Needed: the centre fitting of a regulator's diaphragm, 3,000 a year. It clamps the diaphragm to the plate below, pushes the valve stem up, and vents excess outlet air down through itself. Datum: the diaphragm's underside.

- Diaphragm: 2.0 thick, centre hole 14, to be squeezed to 1.7. Its fold begins at 52 diameter.
- Plate below: M10 × 1 tapped through, 9 thick.
- Stem above: 9.9 diameter, flat end 3.2 above the datum at rest, with a 5 mm rubber button in its centre. It must be kept central within 0.5.
- The vent opening under the button must be about 7 mm².
- After 3 mm of lift the fitting stops against a fixed ring, bore 10 and flat to 17 diameter, whose face is 8.7 above the datum.
- Stop load 3.9 kN, at every start with an empty line.
- Oily air up to 16 bar.

This small piece clamps, seals, pushes and acts as a stop, so its heights matter more than its outline. I turn it from brass bar, which gives a clean seat and resists damp air.

A 14 mm shoulder, 1.7 mm high, passes through the diaphragm and lands on the plate. It fixes the squeeze at 15% however hard the M10 × 1 thread is tightened. The thread is 9 mm long, the plate's full depth.

Above it a hexagon, 22 mm across flats and 4 mm high, presses on the rubber and takes a spanner. Its top lies at 5.7 mm, so it meets the fixed ring after exactly 3 mm. The contact is about 135 mm², and 3,900/135 = 29 MPa is light for brass.

A cup 10.8 mm wide and 2.5 mm deep puts its floor at 3.2 mm and keeps the stem within 0.44 mm of centre. A 3 mm hole through the middle gives the 7 mm² vent.

The part in build123d (millimetres):

```python
"""Relief seat."""

from collections import namedtuple
from math import floor, radians, tan
from build123d import *

class Thread(namedtuple("Thread", "d pitch length ring", defaults=[None])):
    """A screwed joint, measured from its shoulder; an O-ring, if any, lies in the relief of the male thread. This part has none."""
    core = property(lambda s: floor(10 * (s.d - s.pitch) + 0.01) / 10)
    relief = property(lambda s: s.ring.width if s.ring else round(1.6 * s.pitch, 1))
    root = property(lambda s: s.ring.bore if s.ring else round(s.d - 1.5 * s.pitch, 1))
    tapped = property(lambda s: s.length + s.pitch / 2)
    depth = property(lambda s: s.length + 2 * s.pitch)


RELIEF_THREAD = Thread(10, 1, 9)
DIAPHRAGM_GRIP = 1.7
DIAPHRAGM_HOLE = 14
RELIEF_AF = 22
RELIEF_H = 4
RELIEF_D = 3
CUP_D = 10.8
CUP_H = 2.5


def turned(*points):
    """A solid about z from its half section (r, z); a third number rounds that corner."""
    with BuildPart() as solid:
        with BuildSketch(Plane.XZ) as half:
            with BuildLine():
                Polyline(*[p[:2] for p in points], close=True)
            make_face()
            for r, z, radius in (p for p in points if len(p) == 3):
                fillet(half.vertices().sort_by_distance((r, z, 0))[0], radius)
        revolve(axis=Axis.Z)
    return solid.part


def cored(outline):
    """The solid between an outline and the axis."""
    return turned((0, outline[0][1]), *outline, (0, outline[-1][1]))


def groove(root, z, width):
    return turned((root / 2, z), (root / 2 + 6, z), (root / 2 + 6, z + width), (root / 2, z + width))


def stud(thread, z=0):
    """The outline of a male thread, from its tip up to a shoulder at z."""
    r, lead = thread.d / 2, 0.7 * thread.pitch
    return [(r - lead, z - thread.length), (r, z - thread.length + 1.2 * thread.pitch), (r, z)]


def relief(thread, z=0):
    return groove(thread.root, z - thread.relief, thread.relief)


def hexagon(across, z, height):
    with BuildPart() as prism:
        with BuildSketch(Plane.XY.offset(z)):
            RegularPolygon(across / 2, 6, major_radius=False)
        extrude(amount=height)
    return prism.part


def hex_outline(across, z, height):
    """The chamfered corners of a hexagon that rises from z."""
    flat, corner = across / 2 - 0.1, across / 2 * 1.2
    edge = (corner - flat) * tan(radians(30))
    return [(flat, z), (corner, z + edge), (corner, z + height - edge), (flat, z + height)]


def hex_head(across, z, height):
    return hexagon(across, z, height) & cored(hex_outline(across, z, height))


RELIEF_OUTSIDE = [*stud(RELIEF_THREAD), (DIAPHRAGM_HOLE / 2, 0), (DIAPHRAGM_HOLE / 2, DIAPHRAGM_GRIP)]

with BuildPart() as seat:
    add([cored(RELIEF_OUTSIDE), hex_head(RELIEF_AF, DIAPHRAGM_GRIP, RELIEF_H)])
    add(relief(RELIEF_THREAD), mode=Mode.SUBTRACT)
    with Locations((0, 0, DIAPHRAGM_GRIP + RELIEF_H)):
        CounterBoreHole(RELIEF_D / 2, CUP_D / 2, CUP_H)

result = seat.part
```
